A robot's painted ABS cover has a window at its front end, and this part fills the space between the window's edge and a control panel set behind it. The cover is 3.5 mm thick and bowed, with 475 mm radius at its lower edge, and its wall leans in by 1° toward the top. Measured from its lower edge and centreline, the window is open at the bottom, 118 mm wide each side, 68 mm high at the sides and 89 mm at the middle. The panel is a tray with 3 mm edges, 218 mm wide between them, and the underside of its top edge is 51 mm up; its rim lies 20 mm behind the bow's foremost point. Fingers must reach the buttons comfortably, and the joint should look like one surface once painted. It takes only knocks and wiping. 300 a year.

I mould it in ABS, the cover's own plastic, so it bonds well and takes the same paint.

The panel needs a flat surround, but the cover is bowed. A flat set 15 mm behind the bow's crown meets the bow at 118 mm each side at the lower edge, and a little less higher up, so the surround runs out flush at the window's edges without a step. Only at the top is there depth to make up. There a brow leans forward at 34° from upright, with a rounded foot, and reaches the bow near the window's 89 mm crown; it also gives fingers room above the buttons.

The wall is 3 mm, but thickens to 4.8 mm at the side edges, where it fills the cover's thickness and joins the lap. The opening is 218 mm wide and 51 mm high, matching the inside of the tray, whose rim lies 2 mm behind, and still 0.8 mm behind where the sides thicken. Round the edge a lap 5 mm wide and 1.2 mm thick goes behind the cover, with 0.1 mm for adhesive. The sides have 1° of draft. The gate sits at the middle of the opening's top, on the back edge of the 3 mm wall, and is trimmed before painting; the lap would freeze too soon to feed the thicker wall.

The draft opens the joint to 0.3 mm at the sides and 0.5 mm at the crown, which paint doesn't bridge, and the 4.8 mm edges can sink. So after bonding, I have the joint and these edges filled with a two-part filler for ABS and, once it is hard, sanded flush with the cover. The cover and this part are then painted together, so that the joint looks like one surface. It is handwork on nearly 0.4 m of joint a cover, which is bearable at 300 a year.

The model, in FreeCAD:

```python
"""Fascia. Scoop and brow round a panel, with a lap that is bonded behind the shell, which is the cover.

In the result x runs across from the centreline, y up, and z forward from the flat's face; the cover's lower edge is at y = 58.
"""

import math
import FreeCAD as App
import Part
from FreeCAD import Vector

BODY_Y, BOW_R = 390, 475
BOW_CENTRE = BODY_Y - BOW_R
SHELL_T = 3.5  # mean wall, formed from 6.35 mm sheet
SHELL_DRAFT = 1  # the sides lean in to leave the forming tool
SHELL_Z = 58
DECK_Z = 184
SCOOP_Y, SCOOP_Z, BROW_ANGLE = 375, 126, 34  # flat round the panel, and the brow over it
FASCIA_X, FASCIA_Z = 118, 147  # the brow is an undercut, so the scoop is a moulding bonded into the shell
FASCIA_T, LAP, LAP_T, BOND = 3, 5, 1.2, 0.1
OPENING_X, OPENING_Z, OPENING_R = 109, 109, 8


def tan(angle):
    return math.tan(math.radians(angle))


SKIN_FOOT_Z = SHELL_Z - 12  # the skin runs on below the trim line, as the forming tool does
BACK_Z, FRONT_Z = -10, 20  # the tapered outlines run between these
DRAFT_INSET = (FRONT_Z - BACK_Z) * tan(1)


def side_wall(inset):
    """All that lies inside the bowed end of the shell's upright wall, so far in from its outer face."""
    foot_r = BOW_R - inset + (SHELL_Z - SKIN_FOOT_Z) * tan(SHELL_DRAFT)
    return Part.makeCone(foot_r, foot_r - DECK_Z * tan(SHELL_DRAFT), DECK_Z,
                         Vector(0, SKIN_FOOT_Z, BOW_CENTRE - SCOOP_Y), Vector(0, 1, 0))


def arch(x, y, radius, sweep, z, crown=None):
    """A symmetric outline with upright sides, corners round (x, y), and a top that is straight or bowed up to the crown."""
    foot = Vector(x + radius, SKIN_FOOT_Z - 10, z)
    start, middle, end = [
        Vector(x + radius * math.cos(a), y + radius * math.sin(a), z) for a in (0, sweep / 2, sweep)
    ]

    def left(p):
        return Vector(-p.x, p.y, p.z)

    if crown is None:
        top = Part.LineSegment(end, left(end))
    else:
        top = Part.Arc(end, Vector(0, crown, z), left(end))
    curves = [
        Part.LineSegment(foot, start),
        Part.Arc(start, middle, end),
        top,
        Part.Arc(left(end), left(middle), left(start)),
        Part.LineSegment(left(start), left(foot)),
        Part.LineSegment(left(foot), foot),
    ]
    return Part.Wire([c.toShape() for c in curves])


def fascia_body(grow=0):
    """The scoop's edge, seen from the end, drawn forward with its draft."""
    x, crown, radius = FASCIA_X + grow, FASCIA_Z + grow, OPENING_R + grow
    rise = FASCIA_Z - SCOOP_Z
    top_r = (x**2 + rise**2) / (2 * rise)
    corner_x = x - radius
    corner_rise = math.sqrt((top_r - radius) ** 2 - corner_x**2)
    corner_y = crown - top_r + corner_rise
    sweep = math.atan2(corner_rise, corner_x)
    back = arch(corner_x, corner_y, radius, sweep, BACK_Z, crown)
    front = arch(corner_x, corner_y, radius - DRAFT_INSET, sweep, FRONT_Z, crown - DRAFT_INSET)
    return Part.makeLoft([back, front], True, True)


def scoop(inset):
    """What the scoop takes from the end of the body, in the fascia's own frame."""
    knee = SCOOP_Z + inset * tan(BROW_ANGLE / 2)
    radius = 10 + inset
    half, full = math.radians(BROW_ANGLE / 2), math.radians(BROW_ANGLE)
    tangent = radius * math.tan(half)

    def point(z, y):
        return Vector(-BODY_Y, y, z)

    low = point(-inset, knee - tangent)
    middle = point(-inset + radius * (1 - math.cos(half)), knee - tangent + radius * math.sin(half))
    high = point(-inset + tangent * math.sin(full), knee + tangent * math.cos(full))
    edges = Part.makePolygon([
        high,
        point(40, knee + (40 + inset) / tan(BROW_ANGLE)),
        point(40, 0),
        point(-inset, 0),
        low,
    ]).Edges
    section = Part.Wire(edges + [Part.Arc(low, middle, high).toShape()])
    return Part.Face(section).extrude(Vector(2 * BODY_Y, 0, 0))


def behind_fascia():
    """All that lies behind the fascia: its mould's core."""
    return side_wall(SHELL_T + BOND + LAP_T).cut(scoop(FASCIA_T))


def below_fascia():
    """All that lies below the fascia's lower edge, which has the same draft as its sides."""
    z1, z2 = BACK_Z - 10, FRONT_Z + 10
    section = Part.makePolygon([
        Vector(-BODY_Y, 0, z1),
        Vector(-BODY_Y, 0, z2),
        Vector(-BODY_Y, SHELL_Z + (z2 - BACK_Z) * tan(1), z2),
        Vector(-BODY_Y, SHELL_Z + (z1 - BACK_Z) * tan(1), z1),
        Vector(-BODY_Y, 0, z1),
    ])
    return Part.Face(section).extrude(Vector(2 * BODY_Y, 0, 0))


lap = fascia_body(LAP).common(side_wall(SHELL_T + BOND))

corner_x, corner_y = OPENING_X - OPENING_R, OPENING_Z - OPENING_R
opening = Part.makeLoft([
    arch(corner_x, corner_y, OPENING_R, math.pi / 2, BACK_Z),
    arch(corner_x, corner_y, OPENING_R + DRAFT_INSET, math.pi / 2, FRONT_Z),
], True, True)

fascia = fascia_body(-BOND)  # the draft opens the joint, which is filled and sanded after bonding
fascia = fascia.common(side_wall(0))
fascia = fascia.fuse(lap)
fascia = fascia.cut(scoop(0))
fascia = fascia.cut(behind_fascia())
fascia = fascia.cut(opening)
fascia = fascia.cut(below_fascia())

result = fascia.removeSplitter()
Part.show(result)
```
